We need a label for the lower half of the robot's chest, one per robot, 50,000 a year. A child sticks it on, so it should forgive a slightly crooked hand.

It goes on a flat ABS face 50 mm wide. Measure from the middle of the face's lower edge. A socket for toy pegs lies at x = 0, 25 mm up, and must stay open. Two more columns of sockets stand at x = ±20, 5 and 25 mm up. All have mouths 8.4 mm across. The face's lower edge is rounded over 1 mm. Another label starts 36 mm up. Indoor use, handled often, no load.

A flat label with one hole is a die-cutting job: self-adhesive PVC film, 0.15 mm thick, cut in one stroke.

It is 27.5 wide, which leaves 2 mm to the mouths of the outer sockets on each side. It runs from 2.5 to 33 mm up the face. That keeps its lower edge 1.5 mm clear of the rounding, where film would lift, and leaves 3 mm to the label above, so a crooked one doesn't overlap.

The hole is 9.4 across, 0.5 mm clear of the socket's mouth all round. It also helps the child to place the label. The corners have a 4 mm radius, as sharp ones peel first under fingers.

The part in FreeCAD (millimetres):

```python
"""Lower chest sticker.

The origin is the middle of its hole, 25 mm above the face's lower edge. Y points up the face and Z out of it.
"""

import FreeCAD as App
import Part
from FreeCAD import Vector

STICKER = 0.15
CENTRE_SOCKETS = [(0, 25), (0, 65)]
CHEST_WIDTH, CHEST_CORNER, CHEST_HOLE = 27.5, 4, 9.4
LOWER_CHEST = (2.5, 33)
span = LOWER_CHEST
hole_at = CENTRE_SOCKETS[0][1]

sticker = Part.makeBox(CHEST_WIDTH, span[1] - span[0], STICKER, Vector(-CHEST_WIDTH / 2, span[0] - hole_at, 0))
corners = [e for e in sticker.Edges if abs(e.Length - STICKER) < 1e-6]
sticker = sticker.makeFillet(CHEST_CORNER, corners)
sticker = sticker.cut(Part.makeCylinder(CHEST_HOLE / 2, STICKER))

result = sticker
Part.show(result)
```
